A thin steel gear cup is screwed by its boss to an output flange, and its torque of up to 71 N m passes by friction. I need a part between the screw heads and the boss that spreads their clamp.

Take the boss's inner face as datum. The boss is 27.2 across with an 11 mm bore, and has eight M3 clearance holes on a 19 mm circle. Between its outer face and the flange lies a diamond-coated friction shim, 0.15 thick. The screws are M3 cap heads, 5.5 wide and 3 high. The gear's wave generator turns 4.8 mm from the datum and must touch neither heads nor ring. A 5.5 mm rotor shaft passes through the middle.

The place is greased and closed. One per ankle, 100 a year.

At a radius of 9.5 mm, 71 N m makes 7.5 kN of sliding force, or 0.93 kN at each screw. Friction has to hold that. On bare faces the eight screws would slip at 46 N m; with the friction shim they hold 150. The shim grips only where it is pressed, so the clamp must reach the whole boss and not just eight small spots.

The ring follows the boss: 26.8 outside, 0.4 less than the boss so that it never overhangs, 11.3 inside, and eight 3.4 mm holes. Height is what limits it. Of the 4.8 mm, the heads take 3; a ring of 1.2 leaves 0.6 to the turning wave generator.

Stainless 304 sheet stands the pressure under the heads better than aluminium would. It is laser-cut flat and then tumbled, because a burr would mark the gear cup and could start a crack.

CAD program (CadQuery, mm):

```python
"""Clamp ring."""

import cadquery as cq

CLEAR = {1.6: 1.8, 2: 2.4, 2.5: 2.9, 3: 3.4, 4: 4.5, 5: 5.5, 6: 6.6}
CLAMP_RING_T = 1.2
BOSS_D = 27.2
BOSS_BORE = 11
BOSS_PCD = 19
BOSS_SCREWS = 8
outer_d = BOSS_D - 0.4
t = CLAMP_RING_T

result = (
    cq.Workplane("XY")
    .circle(outer_d / 2)
    .circle(BOSS_BORE / 2 + 0.15)
    .polarArray(BOSS_PCD / 2, 0, 360, BOSS_SCREWS)
    .circle(CLEAR[3] / 2)
    .extrude(t)
)
```
